Two masts of hollow steel section, 150 mm wide at the front with 12 mm walls, guide a patient lift. Each needs a true, strong seat for a profile rail 45 mm wide and 1,840 long. The rail has 18 holes for M12 screws, the first 27.5 mm from its end and the others at 105. Each screw reaches 19 mm below the rail, and the mast is drilled clear behind it. A carriage 139 mm long can pull 21 kN away from the mast anywhere along the rail. The frame is welded, so its faces won't be straight. Production is 16 a year.

The mast wall offers only one diameter of thread and no true surface, so I add a strip that provides both. It is plasma cut from S355 plate, 70 mm wide, which leaves 12.5 on each side of the rail for the weld.

The strip is welded on first and machined afterwards. Both masts' strips are faced, drilled and tapped in one set-up, so the two rails share a plane whatever the welding has done.

A finished thickness of 16 mm gives each M12 a thread of 1.3 diameters, and the screw tips run 3 mm on into the mast's clearance holes. A carriage's pull falls on one or two screws. If one took all 21 kN, its stress would be 21,000 / 84 = 250 MPa, within an 8.8 screw's strength.

The model, in build123d:

```python
"""Rail pad."""

from functools import cache
from build123d import *

RAIL = {45: dict(w=45, h=38, top=60, block=(120, 139), holes=(100, 80), screw=12, length=1840, pitch=105, sink=17),
        20: dict(w=20, h=17.5, top=30, block=(44, 78), holes=(32, 36), screw=5, length=320, pitch=60, sink=8.5)}
RAIL_PAD = (70, 16)
LOW, CUT, O = (Align.CENTER, Align.CENTER, Align.MIN), Mode.SUBTRACT, [(0, 0)]


def boss(d, z0, z1, at=O, mode=Mode.ADD, on=Plane.XY):
    with Locations(*[on.location * Pos(x, y, min(z0, z1)) for x, y in at]):
        Cylinder(d / 2, abs(z1 - z0), align=LOW, mode=mode)


def bore(d, z0, z1, at=O, on=Plane.XY):
    boss(d, z0, z1, at, CUT, on)


def block(w, h, z0, z1, at=O, mode=Mode.ADD):
    with Locations(*[(x, y, min(z0, z1)) for x, y in at]):
        Box(w, h, abs(z1 - z0), align=LOW, mode=mode)


def rail_holes(size):
    r = RAIL[size]
    n = int((r["length"] - r["pitch"] / 2) // r["pitch"]) + 1
    return [(0, (r["length"] - (n - 1) * r["pitch"]) / 2 + k * r["pitch"]) for k in range(n)]


@cache
def make_rail_pad():
    """Both pads are faced and tapped in one set-up, once the frame is welded."""
    length = RAIL[45]["length"]
    with BuildPart() as p:
        block(RAIL_PAD[0], length, 0, RAIL_PAD[1], [(0, length / 2)])
        bore(12, 0, RAIL_PAD[1], rail_holes(45))
    return p.part


result = make_rail_pad()
```
